This is the output of an outdoor model servo: gear, shaft and horn spline, loaded with 0.49 N m and 49 N sideways at z 14.1; yearly need 100,000.
From its underside (z = 0), an 11-tooth pinion (module 0.5, shift 0.35, thinned 0.045 mm), 11.1 mm away, drives it at 3:1 over z 0.5 to 4.8; a 5 × 8 × 2.5 bearing enters from below, a 6 × 10 × 3 one sits at z 8 to 11, and a 6 × 0.8 O-ring seals above that; inside, a sensor driver has a 3.6 mm square head at z 6.1 to 7.5 and 3 mm wide jaws down to z 2.7.
The horn needs 25 splines, 5.9 mm over the tips, ending at z 16, and a 2.6 × 8 screw; cover shoulders from 5.45 mm radius, above z 5.15, must stop it at 90° each way, the wheel's room has 8.97 mm radius, and a wheel on the pinion's axis leaves the shaft 3.72 mm above z 5.15.

Everything here shares one axis, so I mould wheel, shaft and spline in one piece of glass-filled nylon. The spline's root is the shaft's thinnest section: 490 N mm / 29.4 mm³ gives 17 MPa in shear, which the material carries.

The 33-tooth wheel is 17.35 mm over the tips and 4.8 mm high. The mesh force is 0.49 N m / 8.33 mm = 59 N. A ring is cored out from below, up to a 1.5 mm web, so the thick wheel shrinks evenly.

Both bearing seats are slightly loose and have six crush ribs. Ribs take up moulding scatter without bursting the plastic. Between the seats, a 6.9 mm collar clears the neighbouring wheel.

A lug 2.4 mm wide, reaching 7.2 mm radius, points away from the pinion and meets the shoulders at 90°. The socket tapers toward the top, where it is 0.04 mm smaller than the driver's head and grips it. A 2.1 mm pilot, 7.4 mm deep, takes the horn screw. The three gates lie in dimples of the spline's end.

CAD program (FreeCAD, mm):

```python
"""Output gear."""

import math
import FreeCAD as App
import Part
from FreeCAD import Vector

DRAFT = 0.5
ROOT_R = 0.3
LEAD_IN = 0.3
STAGES = [
    (0.3, 10, 51, 0.4, (0, 0.08)),
    (0.35, 10, 42, 0.4, (0, 0.06)),
    (0.4, 10, 35, 0.3, (0.02, 0.025)),
    (0.5, 11, 33, 0.35, (0.045, 0)),
]
PRESSURE_ANGLE, FLANK_DEPTH = 20, 0.8  # so many modules down, the flanks run into a fully rounded root
CENTRE_X, PIN_PITCH = 11.1, 9.1
CENTRES = [PIN_PITCH, PIN_PITCH, PIN_PITCH, CENTRE_X]
SLIP = 0.02
END_PLAY = 0.2
GEAR_GAP = 0.35
RIB_R, RIB_COUNT, RIB_BITE = 0.4, 6, 0.04  # crush ribs of the press fits in plastic
LIGHT_BITE, LIGHT_RIB_H = 0.02, 1.4  # ribs of the inner rings, which go on through the balls with some 30 N
FACE_1 = 1
FACE_2 = 1.7
FACE_4 = 4.3
GEAR_1_Z = 23.7
GEAR_2_Z = GEAR_1_Z + FACE_1 + GEAR_GAP
GEAR_3_Z = GEAR_2_Z + FACE_2 + GEAR_GAP
OUTPUT_Z, OUTPUT_TOP = 26.6, GEAR_3_Z + FACE_4
OUTPUT_WEB = 1.5
OUTPUT_CORING = (9.9, 12.2)
GATE_COUNT = 3
DIMPLE_D = 1.1
DIMPLE_H = 0.15
GATES_4_R = 1.95
SPLINE_D, SPLINE_ROOT_D, SPLINE_TEETH, SPLINE_L, SPLINE_TOP = 5.9, 5.35, 25, 3.8, 42.6
SPLINE_TOOTH_R, SPLINE_ROUND = 0.15, 0.1  # the rounding takes SPLINE_ROUND off crest and root
HORN_PILOT_D, HORN_PILOT_L = 2.1, 7.4
UPPER_BEARING, LOWER_BEARING = (6, 10, 3), (5, 8, 2.5)  # MR106ZZ and MR85ZZ: bore, outside, width
RACE = 0.45  # face of each bearing ring
UPPER_BEARING_Z = 34.6
JOURNAL_D = UPPER_BEARING[0] - 2 * SLIP
LUG_W = 2.4
LUG_H = 2.4
LUG_R = 7.2
DRIVER_L = 3.6
DRIVER_W = 3.6
DRIVER_R = 0.6
DRIVER_Z = 29.3
DRIVER_PRESS = 0.04
DRIVER_HEAD_H = 1.4
JAW_H = 3.4
DRIVER_TOP = DRIVER_Z + JAW_H + DRIVER_HEAD_H
STUB_ROOM_D, STUB_ROOM_H = 1.8, 0.5  # in the socket's floor, for the stub of the driver's gate
UP, DOWN = Vector(0, 0, 1), Vector(0, 0, -1)


def toothing(stage, wheel):
    """Module, teeth, profile shift and thinning. The wheel's shift suits the centre distance."""
    module, pinion_teeth, wheel_teeth, shift, backlash = STAGES[stage]
    if wheel:
        return module, wheel_teeth, CENTRES[stage] / module - (pinion_teeth + wheel_teeth) / 2 - shift, backlash[1]
    return module, pinion_teeth, shift, backlash[0]


def tip_radius(stage, wheel):
    module, count, shift, _ = toothing(stage, wheel)
    return module * (count / 2 + 1 + shift)


def around(shape, count):
    """Copies of a shape, evenly spaced around the axis."""
    return [shape.rotated(Vector(0, 0, 0), UP, 360 * k / count) for k in range(count)]


def ring_ribs(z, height, seat_d, bite):
    """Crush ribs for a bearing's ring: on a shaft if bite is positive, in a bore if it is negative."""
    radius = seat_d / 2 + bite - math.copysign(RIB_R, bite)
    return around(Part.makeCylinder(RIB_R, height, Vector(radius, 0, z)), RIB_COUNT)


def dimples(z, radius):
    """Hollows for the stubs of the gates, in a face that looks up."""
    hollow = Part.makeCone(DIMPLE_D / 2, DIMPLE_D / 2 - DIMPLE_H, DIMPLE_H, Vector(radius, 0, z), DOWN)
    return around(hollow, GATE_COUNT)


def smooth_curve(points):
    curve = Part.BSplineCurve()
    curve.interpolate(points)
    return curve.toShape()


def teeth(z, stage, wheel, mate):
    """Involute outline of a stage's wheel or pinion. Toward its mate (degrees) a wheel has a tooth, a pinion a gap."""
    module, count, shift, thinning = toothing(stage, wheel)
    alpha, pitch = math.radians(PRESSURE_ANGLE), 2 * math.pi / count
    base = module * count / 2 * math.cos(alpha)
    foot, tip = module * (count / 2 - FLANK_DEPTH + shift), tip_radius(stage, wheel)
    half = (math.pi / 2 + 2 * shift * math.tan(alpha) - thinning / module) / count + math.tan(alpha) - alpha
    first, last = (math.sqrt((r / base) ** 2 - 1) for r in (max(base, foot), tip))
    rolls = [first + (last - first) * k / 4 for k in range(5)]
    flank = [(base * math.hypot(1, roll), half - roll + math.atan(roll)) for roll in rolls]
    at = lambda r, angle: Vector(r * math.cos(angle), r * math.sin(angle), z)

    # The root's arc is tangent to the flanks on both sides of the gap
    gap = pitch / 2 - flank[0][1]
    lean = math.pi / 2 + half - first - pitch / 2
    root = foot * (math.cos(gap) - math.sin(gap) * math.tan(lean / 2))

    feet = [Part.makeLine(at(foot, side * half), at(base, side * half)) for side in (-1, 1)] if foot < base else []
    right, left = [smooth_curve([at(r, side * angle) for r, angle in flank]) for side in (-1, 1)]
    crest = Part.Arc(at(tip, -flank[-1][1]), at(tip, 0), at(tip, flank[-1][1])).toShape()
    valley = Part.Arc(at(foot, flank[0][1]), at(root, pitch / 2), at(foot, pitch - flank[0][1])).toShape()
    tooth = feet[:1] + [right, crest, left] + feet[1:] + [valley]
    turns = [mate + 360 * (k if wheel else k + 0.5) / count for k in range(count)]
    return Part.Face(Part.Wire([edge.rotated(Vector(0, 0, 0), UP, turn) for turn in turns for edge in tooth]))


def rounded_polygon(corners, radius):
    """Closed wire through the corners, each rounded with the radius."""
    arcs = []
    for before, corner, after in zip(corners[-1:] + corners[:-1], corners, corners[1:] + corners[:1]):
        back, ahead = (before - corner).normalize(), (after - corner).normalize()
        half = back.getAngle(ahead) / 2
        inset = radius / math.tan(half)
        middle = corner + (back + ahead).normalize() * (radius / math.sin(half) - radius)
        arcs.append((corner + back * inset, middle, corner + ahead * inset))
    edges = []
    for (start, middle, end), following in zip(arcs, arcs[1:] + arcs[:1]):
        edges += [Part.Arc(start, middle, end).toShape(), Part.makeLine(end, following[0])]
    return Part.Wire(edges)


def driver_outline(z, shrink=0):
    x, y = (DRIVER_L - shrink) / 2, (DRIVER_W - shrink) / 2
    return rounded_polygon([Vector(x, y, z), Vector(-x, y, z), Vector(-x, -y, z), Vector(x, -y, z)], DRIVER_R)


bore = UPPER_BEARING[0]
_, pocket, pocket_h = LOWER_BEARING
wheel, collar, top = OUTPUT_TOP - OUTPUT_Z, UPPER_BEARING_Z - END_PLAY - OUTPUT_Z, SPLINE_TOP - OUTPUT_Z
shoulder = top - SPLINE_L

# Spline
radii = [SPLINE_D / 2 + SPLINE_ROUND, SPLINE_ROOT_D / 2 - SPLINE_ROUND] * SPLINE_TEETH
angles = [math.pi * k / SPLINE_TEETH for k in range(len(radii))]
section = rounded_polygon(
    [Vector(r * math.cos(a), r * math.sin(a), shoulder) for r, a in zip(radii, angles)], SPLINE_TOOTH_R
)
tip_r = SPLINE_D / 2 - LEAD_IN - 0.05
spline = Part.Face(section).extrude(Vector(0, 0, SPLINE_L))
spline = spline.common(Part.makeCone(tip_r + SPLINE_L, tip_r, SPLINE_L, Vector(0, 0, shoulder)))

# Wheel, collar, stop lug and journal
gear = teeth(0, 3, True, 0).extrude(Vector(0, 0, wheel))
gear = gear.multiFuse([
    Part.makeCylinder(bore / 2 + RACE, collar - wheel, Vector(0, 0, wheel)),
    Part.makeBox(LUG_R, LUG_W, LUG_H, Vector(-LUG_R, -LUG_W / 2, wheel)),
    Part.makeCylinder(JOURNAL_D / 2, shoulder - 0.15 - collar, Vector(0, 0, collar)),
    Part.makeCone(JOURNAL_D / 2, JOURNAL_D / 2 - 0.05, 0.15, Vector(0, 0, shoulder - 0.15)),
]).removeSplitter()
gear = gear.multiFuse(ring_ribs(collar, END_PLAY + LIGHT_RIB_H, bore, LIGHT_BITE) + [spline]).removeSplitter()

# Underside: coring, seat of the lower bearing, and socket for the driver
coring_h = wheel - OUTPUT_WEB
inner_r, outer_r = OUTPUT_CORING[0] / 2, OUTPUT_CORING[1] / 2
slant = coring_h * math.tan(math.radians(DRAFT))
coring = Part.makeCone(outer_r, outer_r - slant, coring_h).cut(Part.makeCone(inner_r, inner_r + slant, coring_h))
coring = coring.makeFillet(ROOT_R, [e for e in coring.Edges if e.BoundBox.ZMin > coring_h - 0.01])
gear = gear.cut(coring)

seat_r, mouth_r = pocket / 2 + SLIP, pocket / 2 + LEAD_IN
gear = gear.cut(Part.makeCylinder(seat_r, pocket_h))
gear = gear.cut(Part.makeCone(mouth_r, seat_r, mouth_r - seat_r))
gear = gear.cut(Part.makeCylinder(pocket / 2 - RACE, pocket_h + LEAD_IN))
gear = gear.multiFuse(ring_ribs(2 * LEAD_IN, pocket_h - 2 * LEAD_IN, pocket, -RIB_BITE)).removeSplitter()

head = driver_outline(DRIVER_Z + JAW_H - OUTPUT_Z, DRIVER_PRESS)
gear = gear.cut(Part.makeLoft([driver_outline(pocket_h + LEAD_IN, -2 * LEAD_IN), head], True, False))
gear = gear.cut(Part.Face(head).extrude(Vector(0, 0, DRIVER_HEAD_H)))
gear = gear.cut(Part.makeCylinder(STUB_ROOM_D / 2, STUB_ROOM_H, Vector(0, 0, DRIVER_TOP - OUTPUT_Z)))

# Gates and pilot hole of the horn screw in the spline's end
for hollow in dimples(top, GATES_4_R):
    gear = gear.cut(hollow)
pilot_r, sink_h = HORN_PILOT_D / 2, LEAD_IN / math.tan(math.radians(82 / 2))
gear = gear.cut(Part.makeCylinder(pilot_r, HORN_PILOT_L, Vector(0, 0, top), DOWN))
gear = gear.cut(Part.makeCone(pilot_r + LEAD_IN, pilot_r, sink_h, Vector(0, 0, top), DOWN))

result = gear.removeSplitter()
Part.show(result)
```
